We need 2,000 a year of the guide at the mouth of a telescoping arm on a camera jib.

- Tube: aluminium, 32 mm square outside with 3.5 mm corners. At this end its top and underside are milled to 31.4 mm across. Inside it is 29 mm wide and reaches from 11.5 mm above the centreline to 14.5 mm below, with an 8 mm wide rib along the floor.
- Bar: aluminium, 20 mm square with 2 mm corners and an 11 mm wide recess along top and underside, on the tube's centreline. It slides by hand and carries a scale that is read at the guide's front.
- Datum for lengths: the tube's end. 21 mm inside it, an 18 mm hole in the tube's side gives access for a 6 mm pin that holds the guide.
- Screw tips project through the middle of the tube's roof and floor, 13 and 29 mm inside the end.
- Load: up to 350 N from the bar, up or down, at the mouth.
- No lubricant; dust is likely.

Dry sliding on aluminium calls for acetal, milled on end from black stock. Nothing then needs greasing where dust can stick.

The front piece is 9 mm long and 32 mm square, like the tube before milling, so it butts against the tube's end and stands 0.3 mm proud above and below. Its opening is 20.3 mm square, which leaves 0.15 mm on each side of the bar. Beside the bar's recess, the 350 N press on two strips 2.5 mm wide and 9 mm long, which is 7.8 MPa; acetal bears that. The outer front edges have a 1 mm chamfer.

Two tongues, 4.2 mm thick, reach 29 mm into the tube, one on each side of the bar. They guide it sideways, pass its 350 N into the tube's roof and floor, and carry the 6 mm cross hole for the pin. There is no tongue above or below, so the floor rib and the screw tips have free room.

The model, in CadQuery:

```python
"""Collar. The origin lies on the tube's centreline, level with the pin; x runs into the tube, whose end is at x = -21, and z points up."""

import cadquery as cq

TUBE = 32
TUBE_R = 3.5
TUBE_X0 = -21
TUBE_IN_W = 29
TUBE_IN_R = 1.5
ROOF_Z = 11.5
FLOOR_Z = -14.5
TUBE_IN_H, TUBE_IN_Z = ROOF_Z - FLOOR_Z, (ROOF_Z + FLOOR_Z) / 2
PLUG_STEM_D = 6
COLLAR_L, COLLAR_EDGE, TONGUE_X = 9, 1, 8
BAR = 20
BAR_R = 2
SLIDE = 0.3  # play of acetal on an extruded face


def rounded_bar(width, height, radius, length, z=0):
    """A bar with rounded edges that runs along x from the tube's end."""
    return (
        cq.Workplane("YZ", origin=(TUBE_X0, 0, z))
        .rect(width, height)
        .extrude(length)
        .edges("|X")
        .fillet(radius)
    )


collar = (
    rounded_bar(TUBE, TUBE, TUBE_R, -COLLAR_L)
    .faces("<X")
    .edges()
    .chamfer(COLLAR_EDGE)
    .cut(rounded_bar(BAR + SLIDE, BAR + SLIDE, BAR_R + 0.1, -COLLAR_L))
)

# two tongues reach into the tube
tongues = rounded_bar(
    TUBE_IN_W - SLIDE, TUBE_IN_H - SLIDE, TUBE_IN_R, TONGUE_X - TUBE_X0, TUBE_IN_Z
).cut(
    cq.Workplane("YZ", origin=(TUBE_X0, 0, 0))
    .rect(BAR + SLIDE, TUBE)
    .extrude(TONGUE_X - TUBE_X0)
)

stem_bore = cq.Workplane("XZ").circle(PLUG_STEM_D / 2).extrude(TUBE / 2, both=True)

result = collar.union(tongues).cut(stem_bore)
```
